A tracked crawler drives down a hinged ramp out of its cabinet. This part is the crosspiece under the ramp's deck. It spans 1,044 mm between two side members that are 30 mm deep, and may not stand above or below them. A 3 mm steel deck rests on its top over the whole span.

Three are used per ramp, 180 a year; they lie 60, 360 and 685 mm from the hinge. The middle one has the worst of it: when the crawler's rear end has reached the ground, its front wheels put 2.7 kN there, through two tracks whose centres are 350 mm apart. The ramp lives outdoors, in mud.

The depth is limited to 30 mm, so this is square tube, 30 x 30 x 2 mm, sawn to 1,044 mm and welded between the sides.

With the crawler in the middle of the ramp, each track brings 1.35 kN, 347 mm from the nearer end, which makes 0.47 kN m. The tube alone would reach about 250 MPa, over the yield of S235. It must therefore work together with the deck. Welded to it, and counting a strip of deck 100 mm wide, the section comes down to about 180 MPa. That holds, but with little in hand, so the deck weld is structural and the finished ramp should be proof loaded.

The ends are cut square, and their welds close the tube against mud. It needs no holes. Paint goes on after welding.

The part in build123d (millimetres):

```python
"""Ramp rung."""

import math
from build123d import *

CUT = Mode.SUBTRACT
RAMP_W = 1104
RAMP_TUBE, RAMP_WALL, RAMP_R = 30, 2, 3


def sin(degrees):
    return math.sin(math.radians(degrees))


def cos(degrees):
    return math.cos(math.radians(degrees))


length = RAMP_W - 2 * RAMP_TUBE
size = RAMP_TUBE
wall = RAMP_WALL
radius = RAMP_R
mitres = (0, 0)

with BuildPart() as part:
    with BuildSketch(Plane.XY.offset(-size)):
        if radius:
            RectangleRounded(size, size, radius)
            RectangleRounded(size - 2 * wall, size - 2 * wall, radius - wall, mode=CUT)
        else:
            Circle(size / 2)
            Circle(size / 2 - wall, mode=CUT)
    extrude(amount=length + 2 * size)
    split(bisect_by=Plane((0, 0, 0), z_dir=(-sin(mitres[0]), 0, cos(mitres[0]))), keep=Keep.TOP)
    split(bisect_by=Plane((0, 0, length), z_dir=(-sin(mitres[1]), 0, cos(mitres[1]))), keep=Keep.BOTTOM)

result = part.part
```
